Low-priced tailor's scissors need a thumb loop fixed to the steel tang of one blade. All positions are from the pivot axis, with z = 0 on the blade's inner face.

- **Tang:** 2.8 mm thick, from z = 0 to 2.8, with a 4.5 mm hole at (26, -47). One prong runs down the loop's inner side to a rounded end at (24.4, -69.4); the other runs along its front to (42, -49).
- **Soft lining:** an egg-shaped ring, 28 x 34 mm outside and 13 mm high, centred near (41, -68) at z = 0.6. It is moulded in afterwards and must not push out.
- **Stop:** when shut, the handle meets the other handle's flat face, which runs from (19.8, -67.5) to (21.4, -74.3).
- **Load:** the thumb pushes toward -x at (28, -70) with up to 150 N. The stop may have to take up to 180 N.
- **Surroundings:** damp hands, indoors.
- **Quantity:** 200,000 a year.

Moulding polypropylene straight over the tang needs no rivets or glue, and at this quantity it pays for the mould. Plastic fills the 4.5 mm hole and locks the handle to the steel.

The frame is 7.5 mm thick, which leaves 1.5 mm of plastic over one face of the tang and about 3 mm over the other. Round the loop a rim rises to the lining's 13 mm. At mid-height the loop wall bulges 0.5 mm inward, so the lining is keyed as well as bonded.

The stop lug stands beside the end of the inner prong, with about 2.5 to 5 mm of plastic between its face and the steel. The prong backs only the 3 mm of the 7 mm face that lie nearest the pivot. Beyond its end the closing force crosses solid plastic to the loop wall, where the thumb pushes: even all 180 N through that section of 4 x 7.5 mm is 6 MPa, against about 30 MPa at yield for polypropylene. The stress is highest where the two handles touch: with their draft, the faces meet only between the two partings, at z = -1.4 and 0.6, and 180 N on those 2 x 5.7 mm is about 16 MPa, still little more than half of yield. The heel behind the loop would sink if solid. A pocket from the underside leaves a 3 mm wall there. The sides have 1.5 degrees of draft from the parting at mid-thickness.

The part in FreeCAD (millimetres):

```python
"""Thumb handle. The outlines run from the pivot axis; the finished part is then moved, so that its origin is the axis of the tang's anchor hole, at (26, -47) from the pivot. z = 0 is the blade's inner face."""

import math
import FreeCAD as App
import Part
from FreeCAD import Vector

BLADE_T = 2.8
HALF_W = 7.7                    # half the width at the pivot
THUMB_SHANK = [(-HALF_W, -15, 3), (5, -32.5, 80), (17.5, -44.5, 6), (20.8, -65, 2)]
THUMB_NECK = [(31.5, -42.5, 6), (8.3, -13.5, 12)]
THUMB_TANG = [(25.5, -73, 1.2), (25, -61, 15), (29.5, -51, 6), (36, -49.8, 8), (41.5, -51.5, 1.5), (42.5, -47.5, 1.5)]
ANCHOR_D, THUMB_ANCHOR = 4.5, (26, -47)  # the plastic runs through this hole
DRAFT = 1.5
FRAME_R, LUG_R = 2, 0.6         # edge radii
THUMB_T = 7.5                   # thickness of frame and lug
THUMB_RIM_T, FINGER_RIM_T = 13, 9  # thickness over the rims, which rise on the undersides too
FINGER_MID = -BLADE_T / 2       # the handles' middle planes: the rims' undersides are level
THUMB_MID = FINGER_MID + (THUMB_RIM_T - FINGER_RIM_T) / 2
THUMB_FRAME = [(19, -42, 8), (31.5, -97, 9), (44.5, -95.5, 16), (61, -82.5, 20), (61.5, -63.5, 23), (47, -47.5, 49),
               (32.5, -41, 15)]
STOP = [(19.8, -67.5, 1), (21.4, -74.3, 1)]  # the face on which the lugs meet
THUMB_LUG = [*STOP, (28.6, -76.2, 1), (25.6, -61, 1)]
POCKET = [(30.3, -82.5, 0.6), (33.2, -94.6, 6.5), (43.7, -93.3, 13), (58.9, -81.4, 17), (59.2, -68, 12), (56.6, -62, 0.7),
          (55, -63, 0.7), (57.3, -68.5, 10), (57.2, -79, 14), (46.5, -88.5, 13), (36.5, -87.5, 10)]
POCKET_WALL = 3
THUMB_LOOP = [(44.5, -54, 43.5, -56.5, 3.8, 0.5), (52, -62, 50, -63, 4, 0.5), (54.5, -73.5, 51.7, -73, 4, 0.5),
              (50, -82, 47.7, -79, 4, 0.5), (39.5, -85, 40, -80.7, 3.6, 0.5), (32, -80.5, 34.5, -77.7, 2.8, 0.5),
              (27.6, -71.5, 30.7, -70.5, 2, 0.5), (26.8, -62, 31, -63, 2.5, 0.5), (29, -54.5, 33.7, -58.3, 3, 0.5),
              (35.5, -51.5, 37.3, -56, 3.6, 0.5)]
LAND = 0.5                      # flat of rim and liner on each side of their seam
CROWN = [(0, 0), (0.3, 0.015), (0.58, 0.07), (0.8, 0.27), (0.94, 0.62), (1, 1)]  # the rim's section: share of height, share of width


def outline(rows):
    """A wire with a straight side between each two rows, and rounded corners."""
    arcs = []
    for (x0, y0, _), (x, y, radius), (x1, y1, _) in zip(rows[-1:] + rows[:-1], rows, rows[1:] + rows[:1]):
        corner = Vector(x, y, 0)
        a = Vector(x - x0, y - y0, 0).normalize()
        b = Vector(x1 - x, y1 - y, 0).normalize()
        half = a.getAngle(b) / 2
        reach = radius * math.tan(half)
        middle = corner + (b - a).normalize() * (radius / math.cos(half) - radius)
        arcs.append((corner - a * reach, middle, corner + b * reach))
    edges = []
    for (start, middle, end), following in zip(arcs, arcs[1:] + arcs[:1]):
        edges.append(Part.Arc(start, middle, end).toShape())
        edges.append(Part.LineSegment(end, following[0]).toShape())
    return Part.Wire(edges)


def inset(rows, by):
    """The rows of an anticlockwise outline that runs inside another at an even distance."""
    result = []
    for (x0, y0, _), (x, y, radius), (x1, y1, _) in zip(rows[-1:] + rows[:-1], rows, rows[1:] + rows[:1]):
        a = Vector(x - x0, y - y0, 0).normalize()
        b = Vector(x1 - x, y1 - y, 0).normalize()
        shift = (a + b) * (by / (1 + a.dot(b)))
        result.append((x - shift.y, y + shift.x, radius - math.copysign(by, a.cross(b).z)))
    return result


def blade():
    """The blade's shank and tang, with the anchor hole."""
    plate = Part.Face(outline(THUMB_SHANK + THUMB_TANG + THUMB_NECK)).extrude(Vector(0, 0, BLADE_T))
    return plate.cut(Part.makeCylinder(ANCHOR_D / 2, BLADE_T, Vector(*THUMB_ANCHOR, 0)))


def spline(points, steps, start):
    """A cubic spline through the points at the given parameters, with the same tangent at both ends."""
    last = len(points) - 1
    h = [b - a for a, b in zip(steps, steps[1:])]
    chords = [(b - a) * (1 / d) for a, b, d in zip(points, points[1:], h)]
    slopes = [start] * len(points)
    for _ in range(60):         # settles on the slopes that keep the curvature continuous
        for i in range(1, last):
            pull = (chords[i - 1] * 3 - slopes[i - 1]) * h[i] + (chords[i] * 3 - slopes[i + 1]) * h[i - 1]
            slopes[i] = pull * (0.5 / (h[i - 1] + h[i]))
    poles = [points[0], points[0] + start * (h[0] / 3)]
    for i in range(1, last):
        bend = chords[i] * 3 - slopes[i] * 2 - slopes[i + 1]
        poles.append(points[i] + slopes[i] * ((h[i] - h[i - 1]) / 3) - bend * (h[i - 1] / 3))
    poles += [points[-1] - start * (h[-1] / 3), points[-1]]
    curve = Part.BSplineCurve()
    curve.buildFromPolesMultsKnots(poles, [4] + [1] * (last - 1) + [4], steps, False, 3)
    return curve


def loop_section(loop, z, rim=0.0, waist=0.0, out=0.0):
    """A smooth closed curve at height z: the seam, moved across the rim or to the waist, then out by so many mm."""
    seam, points = [], []
    for x, y, throat_x, throat_y, rim_w, waist_w in [*loop, loop[0]]:
        inward = Vector(throat_x - x, throat_y - y, 0).normalize()
        seam.append(Vector(x, y, z))
        points.append(seam[-1] - inward * (rim * rim_w - waist * waist_w + out))
    steps = [0.0]
    for a, b in zip(seam, seam[1:]):
        steps.append(steps[-1] + (b - a).Length)
    start = (points[1] - points[-2]) * (1 / (steps[1] + steps[-1] - steps[-2]))
    return Part.Wire([spline(points, steps, start).toShape()])


def with_mirror(half):
    """A solid on z = 0, joined to its mirror image below."""
    return half.fuse(half.mirror(Vector(0, 0, 0), Vector(0, 0, 1)))


def lofted(sections):
    """A loft upward from z = 0, with its mirror image below."""
    return with_mirror(Part.makeLoft(sections, True, False, False, 8))


def seat(loop, thick):
    """The room that the liner takes in the handle, opening and all."""
    return lofted([loop_section(loop, 0, waist=1), loop_section(loop, thick / 2)])


def drafted(rows, height):
    """An outline raised from z = 0, with draft."""
    top = outline(inset(rows, height * math.tan(math.radians(DRAFT)))).translated(Vector(0, 0, height))
    return Part.makeLoft([outline(rows), top], True, True)


def slab(rows, thick, radius):
    """A plate about z = 0, with draft and rounded edges."""
    half = drafted(rows, thick / 2)
    top = max(half.Faces, key=lambda f: f.CenterOfMass.z)
    return with_mirror(half.makeFillet(radius, top.Edges))


def handle_body():
    """The handle's outer shape, before the tang's room and the heel's pocket are taken out."""
    rim = lofted([loop_section(THUMB_LOOP, h * THUMB_RIM_T / 2, rim=1 - f, out=LAND * f) for h, f in CROWN])
    return (
        slab(THUMB_FRAME, THUMB_T, FRAME_R)
        .fuse(slab(THUMB_LUG, THUMB_T, LUG_R))
        .fuse(rim)
        .cut(seat(THUMB_LOOP, THUMB_RIM_T))
        .translated(Vector(0, 0, THUMB_MID))
    )


def heel_pocket():
    return drafted(POCKET, THUMB_RIM_T).translated(Vector(0, 0, THUMB_MID + THUMB_T / 2 - POCKET_WALL - THUMB_RIM_T))


result = (
    handle_body()
    .cut(blade())
    .cut(heel_pocket())
    .removeSplitter()
    .translated(Vector(-THUMB_ANCHOR[0], -THUMB_ANCHOR[1], 0))
)
Part.show(result)
```
